In a toy robot's wheel drive, this part takes up to 1.5 mN m, and about 9,000 rpm when running, from a small DC motor and drives a greased nylon gear of 32 teeth, module 0.5, 20 degrees, profile shift -0.35, whose axis lies 10.25 mm from the motor's. Measured from the motor's mounting face, a nose ends at 1.7 mm, the knurled 2 mm shaft ends at 9.4 mm, the nylon gear's face runs from 3.55 to 6.05 mm, and the room closes at 12.6 mm; a wall stands 3.3 mm from the shaft's axis, and another gear, 16.65 mm across and 11.8 mm off that axis, turns between 6.95 and 9.45 mm. It goes on with a hand press while the shaft's rear end stands on an anvil, 400,000 times a year.

The centre distance fixes the teeth: 2 × 10.25 / 0.5 - 32 = 9. So few teeth would be weakened by undercut, so the profile is shifted by +0.35, which matches the gear's -0.35 and keeps the distance. The tips are 5.65 mm across and clear the neighbouring gear by 0.6 mm.

Moulded acetal runs well on nylon, and the tooth force is only 1.5 / 2.25 = 0.7 N. Holding the shaft is the harder task. The bore is 1.96 mm, 0.04 mm tight on the plain shaft, and grips about 6.2 mm of it; about 0.8 mm of wall remains under the tooth roots.

The bore is blind. The press stops when the shaft meets its floor, which places the pinion from 2.9 to 10.4 mm without a gauge, clear of the nose and across the whole gear face. A cone at the mouth leads the shaft in. The closed end, 1 mm thick, also takes a central sprue, so no weld line forms in the teeth.

CAD program (build123d, mm):

```python
"""Motor pinion. It is pressed on until the shaft meets the floor of its bore.

Z = 0 is the bore's mouth, 2.9 from the motor's mounting face; Z points away from the motor.
"""

import math
from build123d import *

DRAFT = 1
KNURL_GRIP = 0.04  # on the plain shank; a rolled knurl is 0.2 larger across and isn't drawn
PIN_D = 2
MODULE = 0.5
MOTOR_TEETH = 9
SHIFT, BACKLASH = 0.35, 0.14
MOTOR_PINION_W, PINION_BORE_L = 7.5, 6.5


def tan(degrees):
    return math.tan(math.radians(degrees))


def polar(radius, degrees, about=(0, 0)):
    return about[0] + radius * math.cos(math.radians(degrees)), about[1] + radius * math.sin(math.radians(degrees))


def post(at, d, z0, z1, draft=DRAFT):
    """A round post or core pin, d across at z0."""
    plane, length = Plane((*at, z0), x_dir=(1, 0, 0), z_dir=(0, 0, z1 - z0)), abs(z1 - z0)
    return Solid.make_cone(d / 2, d / 2 - length * tan(draft), length, plane) if draft else Solid.make_cylinder(d / 2, length, plane)


def cut(*bodies):
    add(list(bodies), mode=Mode.SUBTRACT)


def gear_face(teeth, shift):
    """Involute teeth of 20 degrees, one of them on +X."""
    pitch = MODULE * teeth / 2
    base, root, tip = pitch * math.cos(math.radians(20)), pitch + MODULE * (shift - 1.25), pitch + MODULE * (shift + (0.8 if shift > 0 else 1))
    involute = lambda r: math.sqrt(max(r * r / base**2 - 1, 0)) - math.acos(min(base / r, 1))
    half = lambda r: math.degrees((MODULE * (math.pi / 2 + 2 * shift * tan(20)) - BACKLASH / 2) / (2 * pitch) + involute(pitch) - involute(r))
    radii = [root + (tip - root) * k / 4 for k in range(5)]
    flanks = [[Vector(*polar(r, 360 * k / teeth + side * half(r))) for r in radii[::-side]] for k in range(teeth) for side in (-1, 1)]
    edges = [e for a, b in zip(flanks, [*flanks[1:], flanks[0]]) for e in (Edge.make_spline(a), Edge.make_line(a[-1], b[0]))]
    return Face(Wire(edges))


with BuildPart() as pinion:
    extrude(gear_face(MOTOR_TEETH, SHIFT), MOTOR_PINION_W)
    cut(post((0, 0), PIN_D - KNURL_GRIP, 0, PINION_BORE_L, 0), post((0, 0), PIN_D + 0.5, 0, 0.4, 40))

result = pinion.part
```
